A mine robot hangs from a box rail by a bridge: two side plates, one on each side of the rail, joined below it. Design the side plate; one shape should serve both sides. Measure along the rail and up from the pivot pin.

- Pivot pin 6.35 mm at (0, 0), in a fork 75.7 mm wide inside. The plates' inner faces stand 62 mm apart.
- Roller axles, pressed into 8 mm bores, at (56, 57.7) and (224, 57.7). Each roller's middle is 14 mm inside the plate.
- M5 screws at (56, 0), (211, 0) and (237, 0) hold a tie and a crossbar. The crossbar's lug, 12 wide and 9 high, passes out through the plate at (224, 0); 2 mm fillets at its root, against the plate's inner face, widen it to 16 there.
- Fittings below reach up to −7.9 mm. Posts stand from −13 mm back; a guide wheel starts at 241 mm, from 12 to 25 mm up.
- Test load on each plate: 105 N down at the pin, 267 N down at the crossbar, up to 232 N up at a roller. Line-end buffers push 75 N on its edges, 51 mm up.
- Firedamp and water: no light alloy. 240 a year.

The part is flat and all its loads lie near its plane, so it is laser-cut from 6.35 mm S235 plate. Drilling and reaming follow in a jig, because the axles and the pin need true bores. It is then zinc-plated.

A bar 14 mm high runs from pin to crossbar, and two uprights 18 mm wide rise to the axles; their straight outer edges meet the buffers. The uprights widen to 36 mm at their feet, which gives the crossbar's two screws their land.

Thickness is set by the rollers, which stand inside the plate and bend the uprights sideways: 232 N × 17.2 mm = 4.0 N m, over 18 × 6.35² / 6 = 121 mm³, is 33 MPa. Two plates and the 62 mm between them make 74.7 mm, so the bridge floats 0.5 mm each way in the fork.

A notch, open below, lets the crossbar's lug out with 0.2 mm above it. The outline is symmetrical through its thickness, so the same piece serves left and right.

The model, in CadQuery:

```python
"""Bridge cheek, the side plate. Flat in x and y about the axis of the drive wheel under the rail, y up; the pivot pin is at (-160, 31). One piece serves both sides."""

import cadquery as cq

CLEAR = {2: 2.4, 3: 3.4, 4: 4.5, 5: 5.5, 6: 6.6, 10: 11}  # ISO 273 clearance holes
RAIL_H = 38.1
RAIL_Z = 190
RAIL_TOP = RAIL_Z + RAIL_H
LOAD_BEARING = (8, 22, 7)
WHEEL_D = 80
TYRE_SQUEEZE = 0.4  # the wheel is pressed up against the rail's underside
AXLE_Z = RAIL_Z - WHEEL_D / 2 + TYRE_SQUEEZE
PIVOT_Y, PIVOT_Z, PIVOT_D, STUD_Y = -160, 31, 6.4, 64
CHEEK_T = 6.35
CHEEK_H = 14
CHEEK_CORNER = 3
UPRIGHT_W, UPRIGHT_NECK = 18, 52
ROLLER_YS = (-104, STUD_Y)
ROLLER_Z = RAIL_TOP - AXLE_Z + LOAD_BEARING[1] / 2
BAR_L = 36
BAR_T = 9
BAR_SCREW_Y = 13
LUG_W = 12
LUG_FILLET = 2
LUG_PLAY = 0.2
BRIDGE_SCREWS = (ROLLER_YS[0], STUD_Y - BAR_SCREW_Y, STUD_Y + BAR_SCREW_Y)

low, high = PIVOT_Z - CHEEK_H / 2, PIVOT_Z + CHEEK_H / 2
upright = (
    cq.Workplane("XY")
    .moveTo(BAR_L / 2, low)
    .lineTo(BAR_L / 2, high)
    .lineTo(UPRIGHT_W / 2, UPRIGHT_NECK)
    .lineTo(UPRIGHT_W / 2, ROLLER_Z)
    .threePointArc((0, ROLLER_Z + UPRIGHT_W / 2), (-UPRIGHT_W / 2, ROLLER_Z))
    .lineTo(-UPRIGHT_W / 2, UPRIGHT_NECK)
    .lineTo(-BAR_L / 2, high)
    .lineTo(-BAR_L / 2, low)
    .close()
    .extrude(CHEEK_T / 2, both=True)
)
notch = (
    cq.Workplane("XY")
    .center(STUD_Y, PIVOT_Z + BAR_T / 2 + LUG_PLAY - CHEEK_H / 2)
    .rect(LUG_W + 2 * (LUG_FILLET + LUG_PLAY), CHEEK_H)
    .extrude(CHEEK_T, both=True)
)

cheek = (
    cq.Workplane("XY")
    .center((PIVOT_Y + STUD_Y) / 2, PIVOT_Z)
    .slot2D(STUD_Y - PIVOT_Y + CHEEK_H, CHEEK_H)
    .extrude(CHEEK_T / 2, both=True)
)
for y in ROLLER_YS:
    cheek = cheek.union(upright.translate((y, 0, 0)))

cheek = (
    cheek.edges("|Z")
    .edges(
        cq.selectors.BoxSelector(
            (PIVOT_Y + 1, high - 0.01, -1),
            (STUD_Y + BAR_L, UPRIGHT_NECK + 0.01, 1),
        )
    )
    .fillet(CHEEK_CORNER)
    .cut(notch)
)

cheek = (
    cheek.faces(">Z")
    .workplane(origin=(0, 0, 0))
    .pushPoints([(y, ROLLER_Z) for y in ROLLER_YS])
    .hole(LOAD_BEARING[0])
    .pushPoints([(PIVOT_Y, PIVOT_Z)])
    .hole(PIVOT_D)
    .pushPoints([(y, PIVOT_Z) for y in BRIDGE_SCREWS])
    .hole(CLEAR[5])
)

result = cheek
```
